An outrigger leg for a demolition robot is a channel, open outward, made in two halves that meet at its middle plane; this is the right half. With the hinge pin as datum, x outward and y up along the folded leg, both the hinge pin at (0, 0) and the cylinder's rod pin at (25, 505) are 25 mm thick. Welded bosses sit on the outside, 60 mm from the middle plane. The foot's sole, 180 mm long, is welded to the edge from (78, 520) to (42, 649) and stands out past both ends. Inside, the cylinder and fixed pin caps reaching 51 mm from the middle must pass as the leg swings 112 degrees. The fixed hinge hub, over its bushes' flanges, and the eye of the cylinder's rod are each 106 mm wide and turn between the cheeks. Each half takes up to 33 kN at a pin, when the cylinder, of 63 mm bore, reaches its relief valve's 210 bar. The maker's brake can't fold deep, narrow channels. It works in rubble and rain; 400 are needed a year.

Near the hinge the channel is about 250 mm deep but only 120 mm wide, so a one-piece channel would foul the brake's tool at its second bend. Split along the back, each half has a single bend and folds freely.

I use 6 mm S355, laser-cut and folded to an inner radius of 20 mm. The cheek's inner face is 54 mm from the middle, which leaves 3 mm beside the fixed pin caps and 1 mm on each side of the hinge hub's bushes and the rod's eye. Round the hinge the cheek has a radius of 42 mm. The section left beside the hole is (84 - 25) x 6 = 354 mm2, and 33 kN gives 93 MPa. The welded bosses share the pin's bearing pressure.

The back wall runs only along the upper part, from (-162, 175) to (12, 660), and leaves the hinge end open for the fixed lugs. The far end is cut along the sole's line. Pin holes are reamed in line after both halves are welded.

The model, in build123d:

```python
"""Right leg half. Two halves, welded along the back, make a channel that is open outward; one piece is too deep for the brake."""

import math
from build123d import *

LEG_PIN = 25
LEG_W, LEG_T, LEG_BEND_R, LEG_HEEL_R = 120, 6, 20, 42
LEG_BACK, LEG_TOE = ((-162, 175), (12, 660)), (78, 520)
LEG_ROD_PIN = (25, 505)
TOP = (Align.CENTER, Align.CENTER, Align.MAX)


def polar(r, angle, about=(0, 0)):
    return about[0] + r * math.cos(math.radians(angle)), about[1] + r * math.sin(math.radians(angle))


def heading(a, b):
    return math.degrees(math.atan2(b[1] - a[1], b[0] - a[0]))


def span(a, b):
    return math.dist(a[:2], b[:2])


def turn_at(a, b, c):
    """The angle by which the way a, b, c turns left at b."""
    return (heading(b, c) - heading(a, b) + 180) % 360 - 180


def shifted(points, by, closed=True):
    """The polygon's sides moved to their left, each by its own amount if by is a list."""
    count = len(points)
    by = by if isinstance(by, list) else [by] * count
    out = []
    for k, p in enumerate(points):
        ahead, behind = heading(p, points[(k + 1) % count]), heading(points[k - 1], p)
        if not closed and k in (0, count - 1):
            out.append(polar(by[k], (behind if k else ahead) + 90, p))
            continue
        turn = math.radians(ahead - behind)
        out.append(polar((by[k - 1] * math.cos(turn) - by[k]) / math.sin(turn), behind, polar(by[k - 1], behind + 90, p)))
    return out


def face_of(runs):
    """A face from corners, each (point,) or an arc (start, middle, end), with straight sides between them."""
    edges = []
    for run, after in zip(runs, runs[1:] + runs[:1]):
        if len(run) == 3:
            edges.append(Edge.make_three_point_arc(*run))
        if span(run[-1], after[0]) > 1e-6:
            edges.append(Edge.make_line(run[-1], after[0]))
    face = Face(Wire(edges))
    return face if face.normal_at().Z > 0 else -face


def rounded(*corners):
    """A polygon through corners (x, y) or (x, y, radius)."""
    runs = []
    for k, p in enumerate(corners):
        before, after, r = corners[k - 1], corners[(k + 1) % len(corners)], p[2] if len(p) > 2 else 0
        turn, way = turn_at(before, p, after), heading(before, p)
        side, back = math.copysign(90, turn), r * math.tan(math.radians(abs(turn) / 2))
        centre = polar(r, way + side, polar(-back, way, p))
        runs.append([polar(r, way - side + turn * f, centre) for f in (0, 0.5, 1)] if r else [p[:2]])
    return face_of(runs)


def wrapped(*circles):
    """The outline of a band drawn anticlockwise round circles (x, y, radius); a negative radius is a hollow."""
    normals = [heading(a, b) - math.degrees(math.acos((a[2] - b[2]) / span(a, b))) for a, b in zip(circles, circles[1:] + circles[:1])]
    runs = []
    for k, c in enumerate(circles):
        sweep = (normals[k] - normals[k - 1]) % 360 - (360 if c[2] < 0 else 0)
        runs.append([polar(c[2], normals[k - 1] + sweep * f, c) for f in (0, 0.5, 1)] if c[2] else [c[:2]])
    return face_of(runs)


def folded(points, t, r):
    """The section of a sheet that lies to the left of points and is bent to the inner radius r."""
    turns = [0] + [turn_at(*points[k:k + 3]) for k in range(len(points) - 2)] + [0]
    near = [(*p[:2], (r + t * (a > 0)) * bool(a)) for p, a in zip(points, turns)]
    far = [(*p, (r + t * (a < 0)) * bool(a)) for p, a in zip(shifted(points, t, closed=False), turns)]
    return rounded(*near, *far[::-1])


def drill(points, d, z=0, depth=None):
    """Holes along z in the part being built: right through, or depth down from z."""
    with Locations(*[(*p[:2], z) for p in points]):
        Cylinder(d / 2, depth or 3000, align=TOP if depth else Align.CENTER, mode=Mode.SUBTRACT)


LEG_BACK_ANGLE = heading(*LEG_BACK)
LEG_TIP = polar(LEG_BEND_R + 2 * LEG_T, LEG_BACK_ANGLE - 90, LEG_BACK[1])

back = Plane((*LEG_BACK[0], 0), x_dir=(*polar(1, LEG_BACK_ANGLE - 90), 0), z_dir=(*polar(-1, LEG_BACK_ANGLE), 0))
knee = polar(LEG_BEND_R + 2 * LEG_T, LEG_BACK_ANGLE - 90, LEG_BACK[0])
behind = [polar(5, LEG_BACK_ANGLE + 90, p) for p in LEG_BACK]
with BuildPart() as part:
    extrude(back * folded([(300, LEG_W / 2), (0, LEG_W / 2), (0, 0)], LEG_T, LEG_BEND_R), 600, both=True, dir=back.z_dir)
    extrude(wrapped((0, 0, LEG_HEEL_R), (*LEG_TOE, 0), (*LEG_TIP, 0), (*behind[1], 0), (*behind[0], 0), (*knee, 0)), LEG_W, both=True, mode=Mode.INTERSECT)
    drill([(0, 0), LEG_ROD_PIN], LEG_PIN)

result = part.part
```
